Behind a laboratory heater's base lies an open box of electronics that gives off about 20 W; it needs a cover that keeps acid drips out and lets warm air leave. Measured from the middle of the base's rear panel, at the box's floor: the box's side walls are only 15.5 high and have their outer faces at x = ±121, with M4 nuts 16 and 46 mm behind the panel and 7.5 up; its rear wall's outer face is 84 behind and its top 95.3 up. A lift column rises through the cover, with sides at x = ±54 that turn inward by 35° from 23 behind the panel and end at a flat back 39 behind; a rubber edge profile will seal the joint to panel and column and needs a gap of 1.5. A loose skirt of 2 N comes to rest on top, and nothing may stand higher than 113. We need 500 a year.

Drips come from above and heat leaves by air, so I close the top and put the openings in the sides. The load is only 2 N, and 1 mm stainless 304, cut by laser and folded, carries it and stands the acid better than bare mild steel.

The top lies 97.5 above the floor. Its front edge follows panel and column at 1.5 mm, which leaves the edge profile its room. Each side has nine upright slots, 3 x 22 mm at 8 mm pitch, high up where the warm air collects; together they open about 580 mm² a side. At the rear a short lip reaches down to 91.5 and laps the box's wall by 3.8 mm on the outside, so that water running off the top stays out. The sides lie against the box's walls, and four 4.5 mm holes take the M4 screws. The cover slides on from behind.

The part in CadQuery (millimetres):

```python
"""Drive cover. Its top is closed against drips; the air leaves by its sides."""

import math
import cadquery as cq

THIN = 1
SHEET = 1.5
GAP = 0.2  # between flanges that meet or nest
CLEAR = {3: 3.4, 4: 4.5, 5: 5.5, 6: 6.6}  # ISO 273 clearance holes
FOOT_H = 13
BASE_REAR = 198
FLOOR_TOP = FOOT_H + SHEET
BOX_X, BOX_REAR, BOX_TOP = 122, 282, 112  # cool box behind the base
COVER_SCREWS = [(y, 22) for y in (214, 244)]
SEAL_GAP = 1.5
VENT_W, VENT_PITCH = 3, 8
COLUMN_X = 54
COLUMN_KNEE_Y = 221
COLUMN_TURN = 35
AXIS_Y = 218
END_BACK = 17.5


def fold(plane, corner, length, t):
    """A right-angle bend extruded from a workplane: its outer corner is at the upper right."""
    x, y = corner[0] - 2 * t, corner[1] - 2 * t
    mid = math.sqrt(0.5)
    return (
        plane.moveTo(x + 2 * t, y)
        .threePointArc((x + 2 * t * mid, y + 2 * t * mid), (x, y + 2 * t))
        .lineTo(x, y + t)
        .threePointArc((x + t * mid, y + t * mid), (x + t, y))
        .close()
        .extrude(length)
    )


def mirrored(half):
    """The corners of a right half, followed by those of the left."""
    return half + [(-x, y) for x, y in reversed(half)]


def column_edge(off, reach):
    """The corners of a line so far off the rear panel and the column, from the column's back to x = reach."""
    turn, back = math.radians(COLUMN_TURN), AXIS_Y + END_BACK + SHEET + off
    x, knee = COLUMN_X + off, COLUMN_KNEE_Y + off * math.tan(turn / 2)
    return [(x - (back - knee) * math.tan(turn), back), (x, knee), (x, BASE_REAR + off), (reach, BASE_REAR + off)]


t = THIN
start, rear = BASE_REAR + GAP, BOX_REAR + GAP + t

# Right side, with its screw holes, vents and bend
side_plane = cq.Workplane("YZ", origin=(BOX_X - t, 0, 0))
screw_holes = side_plane.pushPoints(COVER_SCREWS).circle(CLEAR[4] / 2).extrude(t)
vents = (
    side_plane.center((start + BOX_REAR) / 2, BOX_TOP - 19)
    .rarray(VENT_PITCH, 1, 9, 1)
    .slot2D(22, VENT_W, 90)
    .extrude(t)
)
side = (
    side_plane.moveTo(start, FLOOR_TOP + 1)
    .rect(BOX_REAR - start, BOX_TOP - 2 * t - FLOOR_TOP - 1, centered=False)
    .extrude(t)
    .edges("|X and <Z")
    .fillet(2)
    .cut(screw_holes)
    .cut(vents)
    .union(
        fold(
            cq.Workplane("XZ", origin=(0, rear - 3 * t, 0)),
            (BOX_X, BOX_TOP),
            rear - 3 * t - BASE_REAR - SEAL_GAP,
            t,
        )
    )
)

# Top, cut out around the column
top = (
    cq.Workplane("XY", origin=(0, 0, BOX_TOP - t))
    .polyline(mirrored([*column_edge(SEAL_GAP, BOX_X - 2 * t), (BOX_X - 2 * t, rear - 2 * t)]))
    .close()
    .extrude(t)
)

# Rear lip and its bend
lip = (
    cq.Workplane("XZ", origin=(0, rear, 0))
    .moveTo(3 * t - BOX_X, BOX_TOP - 6)
    .rect(2 * (BOX_X - 3 * t), 6 - 2 * t, centered=False)
    .extrude(t)
    .edges("|Y and <Z")
    .fillet(1)
)
lip_fold = fold(
    cq.Workplane("YZ", origin=(3 * t - BOX_X, 0, 0)),
    (rear, BOX_TOP),
    2 * (BOX_X - 3 * t),
    t,
)

cover = top.union(side).union(side.mirror("YZ")).union(lip_fold).union(lip)

# The origin is on the rear panel, at the floor's top
result = cover.translate((0, -BASE_REAR, -FLOOR_TOP))
```
